This conductor feeds the anode of a 10 x 10 mm thyristor chip centred at (11.5, -2) on a 65 x 19 mm ceramic plate, datum at the plate's centre, and takes the chip's 105 W of heat down into the ceramic. The screw terminal that supplies its 101 A rms stands over x = 10 to 20, y = 3.5 to 6. Under gel, live copper stays 2 mm inside the plate's edge and 1 mm from other copper, which here means a gate pad over x = 18 to 20.5, y = -7.5 to -1.5, and a neighbour island that ends at x = 5, or at x = 6.5 above y = 4.5; 200,000 are needed a year.

Chip and terminal are only 0.5 mm apart, so current has a short way and the outline is set by gaps and heat.

The left edge is at x = 6, which gives the chip 0.5 mm of copper beyond its side. Above y = 3.5 it steps back to x = 7.5, to keep 1 mm from the neighbour's longer part.

A notch from x = 17 to 21.5, open at the lower edge and 7 mm deep, leaves 1 mm round the gate pad and still 0.5 mm of copper beside the chip.

To the right the island fills the field out to x = 30.5. No current needs that area, but it keeps the copper on the ceramic's two faces more alike, so that the plate bows less as it cools from bonding.

It is blanked from 0.3 mm OFHC foil and furnace bonded. Corners have 0.5 mm radii.

The model, in FreeCAD:

```python
"""Anode island."""

import FreeCAD as App
import Part
from FreeCAD import Vector

BASE_L, BASE_W = 65, 19  # base of TO-240AA
FOIL_T = 0.3
MARGIN = 2
ISLAND_GAP, ISLAND_R = 1, 0.5
FIELD_X, FIELD_Y = BASE_L / 2 - MARGIN, BASE_W / 2 - MARGIN
ANODE_ISLAND = ((6, -FIELD_Y), (FIELD_X, -FIELD_Y), (FIELD_X, FIELD_Y), (7.5, FIELD_Y), (7.5, 3.5), (6, 3.5))
CHIPS = ((-21.5, 2, -90), (11.5, -2, 90))  # place and turn
PAD_L, PAD_W, PAD_AT = 6, 2.5, (-2.5, -7.75)  # from its chip's centre
AT_CHIPS = [App.Placement(Vector(x, y, 0), App.Rotation(Vector(0, 0, 1), turn)) for x, y, turn in CHIPS]
AT_PADS = [at * App.Placement(Vector(*PAD_AT, 0), App.Rotation()) for at in AT_CHIPS]


def foil(outline):
    # The substrate's copper is blanked and held in a furnace jig for bonding, instead of etched after it
    copper = outline.extrude(Vector(0, 0, FOIL_T))
    corners = [e for e in copper.Edges if abs(e.CenterOfMass.z - FOIL_T / 2) < 0.01]
    return copper.makeFillet(ISLAND_R, corners)


def pad_gaps():
    """The room that the islands leave for the gate pads."""
    length, width = PAD_L + 2 * ISLAND_GAP, PAD_W + 2 * ISLAND_GAP
    gap = Part.makePlane(length, width, Vector(-length / 2, -width / 2, 0))
    return [gap.transformed(at.toMatrix()) for at in AT_PADS]


points = [Vector(x, y, 0) for x, y in ANODE_ISLAND]
plan = Part.Face(Part.makePolygon(points + points[:1]))
for gap in pad_gaps():
    plan = plan.cut(gap)

result = foil(plan.Faces[0])
Part.show(result)
```
